A small aeroplane needs a fixed fin on top of its tail boom. Datum: the rudder's hinge line, and the boom's top, on which the fin stands.

- Boom: 15.9 mm tube, running forward from 32 mm ahead of the hinge; it can be drilled for 2 mm pins.
- Saddle: two cheeks hold the fin's foot from 66 to 10 mm ahead of the hinge, up to 13 mm high. M3 bolts with 6 mm spacers cross at 56 and 18 mm ahead, 8 mm up. With 1 mm doublers and cloth on both sides, the fin must come to 7.2 mm there.
- Rudder: taped to the rear edge, about 7,600 mm². Both together: at least 36,000 mm².
- Height limit: 285 mm above the boom.
- Side load: 9 N on both together.
- A 4 x 1 mm carbon strip may be used. Thin glass cloth, 0.1 mm a side, covers it.
- Three a year, as light as possible.

The cheeks fix the thickness: 7.2 mm less doublers and cloth leaves 5 mm. I rout the fin from foam sheet of that thickness, about 24 g, with its leading edge rounded from both sides.

It is 225 mm high and tapers from 201 to 85 mm. With the rudder that makes about 39,800 mm². The long foot reaches well ahead of the cheeks, so two 2 mm pins can tie it to the boom 139 and 176 mm ahead of the hinge. Their holes go 19 mm up into the foam and are drilled in a jig.

The side load acts about 98 mm up, or 85 mm above the cheeks, and bends the fin with 765 N mm. A groove 4 mm deep, 39 mm ahead of the hinge, takes the carbon strip on edge from the foot up. Alone it would see about 290 MPa. The bolt holes are 6.2 mm, for the spacers.

The model, in CadQuery:

```python
"""Fin, lying on its port face: x aft from the rudder's hinge, -y up from the boom's top.

Places among the constants are the aeroplane's: x aft from its nose, z up from its belly.
"""

import cadquery as cq

GLUE = 0.1  # bond line, each side
HINGE_GAP = 1.5
BOOM_D = 15.875
BOOM_Z = 103
FIN_T = 5
EDGE_R = 2
FIN_SPAR_X = 1105
FIN_SPAR = (1, 218, 4)
FIN_Z = BOOM_Z + BOOM_D / 2
RUDDER_X, FIN_ROOT_X, FIN_TIP_X, FIN_TOP = 1144, 942, 1058, 336
FIN_BOLTS = [(1088, 119), (1126, 119)]
FIN_PIN_X = (968, 1005)
PIN_D = 2
FIN_PIN_DEPTH = 18
SPACER_D = 6  # takes a bolt's squeeze through the foam

FIN_LEADING_EDGE = ((FIN_ROOT_X - RUDDER_X, 0), (FIN_TIP_X - RUDDER_X, FIN_Z - FIN_TOP))

# sheet, rounded along the leading edge
fin = (
    cq.Workplane("XY")
    .polyline([*FIN_LEADING_EDGE, (-HINGE_GAP / 2, FIN_Z - FIN_TOP), (-HINGE_GAP / 2, 0)])
    .close()
    .extrude(FIN_T)
    .edges("not (|X or |Y or |Z)")
    .fillet(EDGE_R)
)

# bolt spacers and spar groove, from the upper face
top = cq.Workplane("XY", origin=(0, 0, FIN_T))
spar_width = FIN_SPAR[0] + 2 * GLUE
fin = (
    fin.copyWorkplane(top)
    .pushPoints([(x - RUDDER_X, FIN_Z - z) for x, z in FIN_BOLTS])
    .hole(SPACER_D + 2 * GLUE)
    .copyWorkplane(top)
    .pushPoints([(FIN_SPAR_X - RUDDER_X, -FIN_SPAR[1] / 2)])
    .slot2D(FIN_SPAR[1] + spar_width, spar_width, 90)
    .cutBlind(-FIN_SPAR[2])
)

# pin holes, up from the root
fin = (
    fin.copyWorkplane(cq.Workplane("ZX"))
    .pushPoints([(FIN_T / 2, x - RUDDER_X) for x in FIN_PIN_X])
    .hole(PIN_D + GLUE, FIN_PIN_DEPTH + 1)
)

result = fin
```
